Turning body of an outdoor pan-tilt camera, between a fixed base and the yoke above. Heights in mm from the spindle flange's top.

- Spindle flange 39 diameter with four M3 threads on a 31 circle, and a 20 pilot, 3 high.
- Base: 129 diameter, top at −29. A rubber lip seal in it runs at 124 diameter on this part's underside, at −28.
- A fixed motor inside reaches 58.3 from the axis and up to −1.
- Yoke: four feet at +5, M3 at (±22, ±50); its rim, 124 diameter, is at +30 on 1 mm of foam.
- Circuit board on two M3 screws at (±22, 28), at +5.
- Screws must not stand above +5 where the tilt motor sits.
- Moving load about 1 kg, 5 g bumps, rain.
- 20 a year.

The seal needs a flat ring that runs true to the spindle, so the drum is turned from 6061 bar, hollowed from both ends. It is powder coated on the outside only, with the underside masked: the lip runs on bare metal. Both hollows are capped and the deck stays bare too, as a coat of about 0.07 mm would keep its bore off the spindle's pilot, clog the M3 threads and let the drum sit askew on the flange.

A 5 mm deck divides it. Its 20 mm bore centres on the spindle's pilot, and countersunk holes keep those screws flush under the tilt motor. The same 5 mm gives the M3 threads for yoke and board 1.7 diameters.

Below the deck the 119 mm hollow clears the fixed motor by 1.2 mm. The skirt is 129 mm outside at its foot, so the seal's track runs from 120 to 128 mm with the lip in its middle. Higher up the outside narrows to 124 mm to meet the yoke, with a 3 mm wall round a 118 mm room. Two shallow grooves run round the outside.

The model, in build123d:

```python
"""Pan drum. The spindle flange's top, on which the deck rests, is at z = 65 here."""

import math
from build123d import *

def grid(xs, ys):
    return [(x, y) for y in ys for x in xs]


def both(size, middle=0):
    return (middle - size, middle + size)


def polar(radius, angle):
    return (radius * math.cos(math.radians(angle)), radius * math.sin(math.radians(angle)))


def ring(diameter, count, start=0):
    return [polar(diameter / 2, start + k * 360 / count) for k in range(count)]


CLEAR = {2.5: 2.9, 3: 3.4, 4: 4.5, 5: 5.5, 6: 6.6, 8: 9, 10: 11}
EDGE = 0.5
BASE_D = 129
DRUM_D = 124
DRUM_Z = 37
BAND_TOP = 52
DRUM_TOP = 94
BAND_GROOVE_Z = 44
BAND_GROOVE = (1.3, 0.5)
DRUM_SEAM_Z, DRUM_SEAM = 80, (0.8, 0.4)
PAN_BEARING = (20, 32, 7)
DRUM_ROOM_D, DRUM_HOLLOW_D, DRUM_DECK_Z, DRUM_DECK = 118, 119, 65, 5
DRUM_FLOOR = DRUM_DECK_Z + DRUM_DECK
SPINDLE_SCREWS = ring(31, 4, 45)
HEAD_BOARD_AT = (0, 28)
HEAD_BOARD_SCREWS = grid(both(22), (0,))
YOKE_LEGS = grid(both(22), both(50))


def shifted(spots, by):
    return [(x + by[0], y + by[1]) for x, y in spots]


HEAD_BOARD_HOLES = shifted(HEAD_BOARD_SCREWS, HEAD_BOARD_AT)


def level(z):
    return Plane.XY.offset(z)


def outline(points, plane=Plane.XZ):
    with BuildSketch(plane) as sketch:
        Polygon(*points, align=None)
    return sketch.sketch


def discs(plane, spots, d):
    with BuildSketch(plane) as sketch:
        with Locations(*spots):
            Circle(d / 2)
    return sketch.sketch


def holes(plane, spots, d, depth):
    extrude(discs(plane, spots, d), -depth, dir=plane.z_dir, mode=Mode.SUBTRACT)


def bosses(plane, spots, d, height):
    extrude(discs(plane, spots, d), height, dir=plane.z_dir)


def sleeve(bore, outside, length, edge=0):
    with BuildPart() as part:
        bosses(Plane.XY, [(0, 0)], outside, length)
        holes(level(length), [(0, 0)], bore, length)
        if edge:
            chamfer(part.edges().filter_by(GeomType.CIRCLE), edge)
    return part.part


DRUM_OUTSIDE = [(BASE_D / 2 - EDGE, DRUM_Z), (BASE_D / 2, DRUM_Z + EDGE), (BASE_D / 2, BAND_TOP - 3), (DRUM_D / 2, BAND_TOP), (DRUM_D / 2, DRUM_TOP - EDGE), (DRUM_D / 2 - EDGE, DRUM_TOP)]
DRUM_HOLLOW = [(DRUM_HOLLOW_D / 2 + EDGE, DRUM_Z), (DRUM_HOLLOW_D / 2, DRUM_Z + EDGE), (DRUM_HOLLOW_D / 2, DRUM_DECK_Z), (PAN_BEARING[0] / 2, DRUM_DECK_Z)]
COUNTERSINK = 6.8  # ISO 10642 M3

with BuildPart() as part:
    revolve(outline(DRUM_OUTSIDE + [(DRUM_ROOM_D / 2, DRUM_TOP), (DRUM_ROOM_D / 2, DRUM_FLOOR), (PAN_BEARING[0] / 2, DRUM_FLOOR)] + DRUM_HOLLOW[::-1]), Axis.Z)
    add(Pos(0, 0, BAND_GROOVE_Z) * sleeve(BASE_D - 2 * BAND_GROOVE[1], BASE_D + 1, BAND_GROOVE[0]), mode=Mode.SUBTRACT)
    add(Pos(0, 0, DRUM_SEAM_Z) * sleeve(DRUM_D - 2 * DRUM_SEAM[1], DRUM_D + 1, DRUM_SEAM[0]), mode=Mode.SUBTRACT)
    holes(level(DRUM_FLOOR), YOKE_LEGS + HEAD_BOARD_HOLES, 3, DRUM_DECK)
    with Locations(*[(x, y, DRUM_FLOOR) for x, y in SPINDLE_SCREWS]):
        CounterSinkHole(CLEAR[3] / 2, COUNTERSINK / 2, DRUM_DECK, 90)

result = part.part
```
